- Joins a robot's head to its yaw joint and holds the servo that rolls the fins. It slides on a dry floor.
- Datum: yaw axis at floor level, x forward.
- Yaw horn at the datum, face down 5 mm up: 22 mm across, four M2 threads on a 16 mm circle.
- Roll servo, nose down, its axis along x and 19 mm up: flange faces at x = 34.5 and 66.5; nose 11.5 mm below the axis; M2 nuts 6.5 mm above it and 13.5 mm each side. Its 22 mm horn projects 5 mm rearward, an 11 mm boss 3 mm forward.
- Fin hub, 26 mm across, turns on the roll axis from x = 21.5 to 30.7.
- A hood covers the servo from 29.8 mm up.
- The trunk ends at x = −19, same level; the head swings 86° each way.
- Loads: 1.5 N·m of roll torque; 1.5 N·m of yaw torque at the yaw horn; 1.7 N·m of bending when lifted by the head.
- Yearly need: three.

Everything passes through the strip under the fin hub, so I size that first. The hub's lowest point is 6 mm up. A neck 36 mm wide and 3.6 mm thick leaves it 2.4 mm. Lifting gives 1,700 / 78 = 22 MPa there, and the roll torque about 10 MPa of shear. PLA takes this only along its strands, with 27 MPa allowed, so the link is printed flat and nearly solid.

Elsewhere the plate is 5 mm thick. Its rear is an 18 mm half-round, which stays 1 mm from the trunk as it turns.

Two 3 mm walls, topping at 29.2 mm, hold the servo by its flanges. Both are open at the top so that it drops in. The rear opening leaves 0.7 mm round the turning horn; the front one seats the boss with 0.2 mm. Screw heads facing the fins sit in 1.4 mm recesses. The yaw horn gets a locating collar and four drilled holes. At 1.5 N·m of yaw each screw carries 1,500 / (4 × 8) = 47 N, which presses its hole, 2.2 mm deep, with 11 MPa even without friction.

The model, in CadQuery:

```python
"""Head link."""

import math
import cadquery as cq

ROLL_HEIGHT = 19
CASE_HEIGHT = 32
HOLE_ROW, HOLE_FIRST = 13.5, 6.5
NOSE_SCREWS = [(-HOLE_FIRST, side * HOLE_ROW) for side in (-1, 1)]
HORN_D = 22
HORN_CIRCLE = 16
HORN_HOLES = [(x * HORN_CIRCLE / 2, y * HORN_CIRCLE / 2) for x, y in ((1, 0), (0, 1), (-1, 0), (0, -1))]
IDLER_D = 11
FIT, LEAD_IN, BED_EDGE = 0.2, 0.3, 0.4
RUNNING_GAP = 0.7  # round a horn that turns
M2_HOLE = 2.3
M2_BORE = 4.4
M2_HALF_SUNK = 1.4
FITTED_HOLE, WASHER_BORE, WASHER_SUNK = 2.1, 5.4, 2.8
PILOT_D, COLLAR_D, COLLAR_HEIGHT = HORN_D + FIT, 25.4, 1.6
WIDTH, PLATE = 36, 5
ARM = 3
BRACKET_PLAY = 0.1  # the arms spring by the print's 0.2, and their screws close the gap
ROLL_FLANGE_X = 34.5
HORN_PLATE_FRONT, NECK_THICK, NECK_ROOT = 14.5, 3.6, 1
CRADLE_HEIGHT = 29.2


def sink_from_below(body, places, bore, sunk, hole):
    # Screw holes whose heads lie above the sliding face, each on a whole flat seat
    heads = cq.Workplane("XY").pushPoints(places).circle(bore / 2).extrude(sunk)
    holes = cq.Workplane("XY").pushPoints(places).circle(hole / 2).extrude(2 * PLATE)
    return body.cut(heads).cut(holes)


def add_horn_seat(body, z, collar, sunk):
    # Pilot collar with its lead-in, and four holes for the AX-12A horn, on the origin
    ring = (
        cq.Workplane("XY", origin=(0, 0, z))
        .circle(COLLAR_D / 2)
        .circle(PILOT_D / 2)
        .extrude(collar)
        .faces(">Z")
        .edges()
        .chamfer(LEAD_IN)
    )
    return sink_from_below(body.union(ring), HORN_HOLES, WASHER_BORE, sunk, FITTED_HOLE)


def head_recess(x, places, depth):
    """Shallow seats for screw heads, open toward the middle."""
    return (
        cq.Workplane("YZ", origin=(x, 0, ROLL_HEIGHT))
        .pushPoints([(y - math.copysign(M2_BORE / 2, y), -u) for u, y in places])
        .slot2D(2 * M2_BORE, M2_BORE)
        .extrude(depth)
    )


def cradle_wall(x, boss, gap):
    slot, radius, lead = boss / 2 + FIT, boss / 2 + gap, 2 * LEAD_IN
    # Height at which the round seat runs into the sides of the slot
    meet = ROLL_HEIGHT + math.sqrt(max(radius**2 - slot**2, 0))
    return (
        cq.Workplane("YZ", origin=(x, 0, 0))
        .moveTo(-WIDTH / 2, PLATE)
        .lineTo(WIDTH / 2, PLATE)
        .lineTo(WIDTH / 2, CRADLE_HEIGHT)
        .lineTo(slot + lead, CRADLE_HEIGHT)
        .lineTo(slot, CRADLE_HEIGHT - lead)
        .lineTo(slot, meet)
        .threePointArc((0, ROLL_HEIGHT - radius), (-slot, meet))
        .lineTo(-slot, CRADLE_HEIGHT - lead)
        .lineTo(-slot - lead, CRADLE_HEIGHT)
        .lineTo(-WIDTH / 2, CRADLE_HEIGHT)
        .close()
        .pushPoints([(y, ROLL_HEIGHT - u) for u, y in NOSE_SCREWS])
        .circle(M2_HOLE / 2)
        .extrude(ARM)
    )


rear, front = ROLL_FLANGE_X - ARM, ROLL_FLANGE_X + CASE_HEIGHT + BRACKET_PLAY + ARM
link = (
    cq.Workplane("XY")
    .moveTo(0, -WIDTH / 2)
    .lineTo(front, -WIDTH / 2)
    .lineTo(front, WIDTH / 2)
    .lineTo(0, WIDTH / 2)
    .threePointArc((-WIDTH / 2, 0), (0, -WIDTH / 2))
    .close()
    .extrude(PLATE)
    .faces("<Z")
    .edges()
    .chamfer(BED_EDGE)
)

# The neck dips under the fin hub. It bears 22 MPa when the robot is snatched up by its head at 3 g, and 10 MPa of shear (18 equivalent) at the fins' stall.
neck = (
    cq.Workplane("XY")
    .box(rear - HORN_PLATE_FRONT, 2 * WIDTH, PLATE, centered=(False, True, False))
    .edges("|Y")
    .fillet(NECK_ROOT)
    .translate((HORN_PLATE_FRONT, 0, NECK_THICK))
)
link = link.cut(neck)

# Two walls cradle the roll servo: its horn turns in the rear one, and the front one seats its idler boss.
for x, boss, gap in ((rear, HORN_D, RUNNING_GAP), (front - ARM, IDLER_D, FIT)):
    link = link.union(cradle_wall(x, boss, gap))
link = (
    link.edges("|Y and >Z")
    .filter(lambda e: rear + 1 < e.Center().x < front - 1)
    .chamfer(LEAD_IN)
)
link = link.cut(head_recess(rear, NOSE_SCREWS, M2_HALF_SUNK))
link = add_horn_seat(link, PLATE, COLLAR_HEIGHT, WASHER_SUNK)

result = link
```
